The upright of a scooter's T-shaped handlebar slides in a column, and is measured here down from the crossbar's axis. On top it carries a fixed cross sleeve of 6061 aluminium, 26 mm in diameter; a bush with a 24.2 mm bore guides it, whose key, 5.7 mm wide with its tip 10 mm from the axis, runs behind it over its whole travel and must keep it from turning. Inside sits a V-spring for a 21 mm bore, with a 5 mm button that comes out in front at 274 mm; a 2.9 mm tapping screw is driven in behind at 258.8 mm, and a plastic foot closes the lower end at 353.5 mm, its 4.2 mm catch in front at 342.5 mm; a child's 200 N pull acts up to 225 mm above the bush, outdoors, and 60,000 are needed a year.

A key that runs the whole length calls for a groove, and an extrusion gives it for nothing. The section is a 24 mm tube with a 1.5 mm wall, and a groove 6 mm wide and 2.3 mm deep down its back. Under the groove the wall thickens to at least 2 mm. That gives the screw some thread, and makes a ridge inside that the V-spring lies on.

At the bush the bar's pull gives 200 N x 225 mm = 45 Nm, or about 80 MPa. The alloy is 6061, welded to the sleeve in T4, then aged to T6 to win back strength round the weld, and polished.

The top is coped to 26 mm to fit the sleeve. In front there is a 6.5 mm hole for the button and a 4.5 mm hole for the foot's catch; behind, a 2.4 mm pilot for the screw.

The part in CadQuery (millimetres):

```python
"""Stem. z runs up its axis, with the crossbar's axis at z = 521.5; the front is toward -y."""

import cadquery as cq

TAPPING_HEAD = 5.5
PILOT_D = 2.4
STEERER_Z1 = 160
COLUMN_Z1 = 445.5
HOLE_PITCH = 50
HOLES = 3
BUTTON_Z = 247.5
BUSH_L = 28
HEIGHT_TRAVEL = HOLES * HOLE_PITCH + 2
STOP_Z = COLUMN_Z1 - BUSH_L - HEIGHT_TRAVEL - TAPPING_HEAD / 2  # the stop screw meets the bush's key 2 mm after the button reaches the top one of the column's three holes
STEM_D, BAR_Z = 24, 521.5
GROOVE_W = 6
GROOVE_Y = 9.7
RIDGE_H = 2.8
FOOT_H = 8
CATCH_D = 4.5
CATCH_Z = 11
STEM_Z0, STEM_Z1 = STEERER_Z1 + FOOT_H, BAR_Z - 6
SLEEVE_D = 26
SLEEVE_L = 64
TUBE_WALL = 1.5
STEM_HOLE_D = 6.5


def stem_section(length):
    """A tube with a groove down its back; the ridge inside cradles the V-spring."""
    bore = STEM_D / 2 - TUBE_WALL
    ridge = (
        cq.Workplane("XY")
        .center(0, (bore + 0.2) / 2)
        .rect(GROOVE_W + 2 * TUBE_WALL + 1, bore + 0.2)
        .extrude(length)
        .cut(cq.Workplane("XY").center(0, -RIDGE_H).circle(bore).extrude(length))
    )
    groove = (
        cq.Workplane("XY")
        .center(0, GROOVE_Y + STEM_D / 2)
        .rect(GROOVE_W, STEM_D)
        .extrude(length)
    )
    return (
        cq.Workplane("XY")
        .circle(STEM_D / 2)
        .circle(bore)
        .extrude(length)
        .union(ridge)
        .cut(groove)
        .edges("|Z")
        .filter(lambda e: e.Center().y > 1)
        .fillet(0.4)
    )


sleeve = (
    cq.Workplane("YZ", origin=(0, 0, BAR_Z))
    .circle(SLEEVE_D / 2)
    .extrude(SLEEVE_L / 2, both=True)
)
front_holes = (
    cq.Workplane("XZ")
    .moveTo(0, BUTTON_Z)
    .circle(STEM_HOLE_D / 2)
    .moveTo(0, STEM_Z0 + CATCH_Z)
    .circle(CATCH_D / 2)
    .extrude(STEM_D)
)
# for the stop screw
pilot = cq.Workplane("XZ").moveTo(0, STOP_Z).circle(PILOT_D / 2).extrude(-STEM_D)

stem = (
    stem_section(STEM_Z1 - STEM_Z0)
    .translate((0, 0, STEM_Z0))
    .cut(sleeve)
    .cut(front_holes)
    .cut(pilot)
)

result = stem
```
